Crates of up to 36 kg are pushed at 0.4 m/s onto a carrying plate, and a plastic guide bar on each side keeps strays in. This part holds the far bar to the carriage's side plate; 25 a year. Measure from the side plate's inner face, the carrying plate's top and the entry end. The bar is 1,290 long and 40 high, with its middle 144 above the carrying plate. Its back stands 104 from the side plate at the entry and 138 at the other end, so that the crates are led inward. Four M6 screws hold it, 380 apart, the first 75 from the end. The side plate's edge is 170 above the carrying plate up to 670 from the entry, then higher. Below the ledge, 920 from the entry and 64 from the side plate, four belt clamp screws in an 80 x 33 pattern must be reached with a key from above.

The bar needs an upright face, set in from the side plate by a distance that changes along its length. An angle folded from 4 mm S235 gives both: a 44 mm flange for the bar and a level flange back to the side plate, where it is welded.

The bend is straight and the whole part sits at 1.5° to the side plate. The taper is therefore laser cut into the level flange's edge, which widens from about 104 to 138 mm. Folding a tapered bracket, or packing the bar out at each screw, would be harder to set.

Four 9 mm holes in the level flange let a key through to the belt clamp's screws, so the belt can be changed with the ledge in place. Cut edges are broken by 0.3 mm, except at the four M6 screws' holes.

CAD program (CadQuery, mm):

```python
"""Far guide ledge. The origin is halfway along it, on the upright face that the bar lies on, and level with the ledge's top, 170 above the carrying plate.
X runs from the entry end along the bar, Y toward the side plate and Z up."""

import cadquery as cq

CLEAR = {4: 4.5, 5: 5.5, 6: 6.6, 8: 9, 10: 11, 12: 13.5, 14: 16, 16: 17.5}  # screw: its clearance hole
EDGE_BREAK = 0.3  # on the cut edges that a hand meets
CHEEK_Y = 838
CHEEK_T = 10
CAR_X = (-1010, 1730)
CHEEK_IN = CHEEK_Y - CHEEK_T
PLATE_BELT_Y = 764
PLATE_GRIP_X = -90
GRIP_BOLTS = (80, 33)
LEDGE_L, LEDGE_T, LEDGE_Y, LEDGE_SCREWS, LEDGE_SCREW_Z = 1290, 4, 707, (-570, -190, 190, 570), -26
LEDGE_TOE = 1.5  # degrees: the two bars' faces close in from 714 to 680, measured from the carriage's middle

ledge_place = cq.Location((CAR_X[0] + LEDGE_L / 2, LEDGE_Y, 0), (0, 0, 1), -LEDGE_TOE)


def local(x, y):
    """A point of the carriage, seen from the ledge."""
    return (ledge_place.inverse * cq.Location((x, y, 0))).toTuple()[0][:2]


x0, x1 = -CAR_X[1], CAR_X[1]
wide = CHEEK_IN + 60
reach = CHEEK_IN - LEDGE_Y + 25
bend = 2 * LEDGE_T  # outer radius; the inner one is LEDGE_T

# folded sheet
part = (
    cq.Workplane("YZ")
    .moveTo(reach, 0)
    .lineTo(bend, 0)
    .tangentArcPoint((0, -bend), relative=False)
    .lineTo(0, -44)
    .lineTo(LEDGE_T, -44)
    .lineTo(LEDGE_T, -bend)
    .tangentArcPoint((bend, -LEDGE_T), relative=False)
    .lineTo(reach, -LEDGE_T)
    .close()
    .extrude(LEDGE_L / 2, both=True)
)

# trimmed along the side plate
part = part.cut(
    cq.Workplane("XY")
    .polyline([local(x0, CHEEK_IN), local(x1, CHEEK_IN), local(x1, wide), local(x0, wide)])
    .close()
    .extrude(10, both=True)
)

part = part.cut(
    cq.Workplane("XZ")
    .pushPoints([(x, LEDGE_SCREW_Z) for x in LEDGE_SCREWS])
    .circle(CLEAR[6] / 2)
    .extrude(10, both=True)
)

# a key reaches the belt clamp's screws
grip = [
    local(PLATE_GRIP_X + i * GRIP_BOLTS[0] / 2, PLATE_BELT_Y + j * GRIP_BOLTS[1] / 2)
    for i in (-1, 1)
    for j in (-1, 1)
]
part = part.cut(cq.Workplane("XY").pushPoints(grip).circle(CLEAR[8] / 2).extrude(10, both=True))

# outline of both skins, without the short edges across the sheet
part = (
    part.faces("<X or >X or >Y or <Z")
    .edges()
    .filter(lambda e: e.Length() > LEDGE_T + 0.1)
    .chamfer(EDGE_BREAK)
)

# rims of the key holes
part = (
    part.edges("%CIRCLE")
    .filter(lambda e: abs(e.radius() - CLEAR[8] / 2) < 0.01)
    .chamfer(EDGE_BREAK)
)

result = part
```
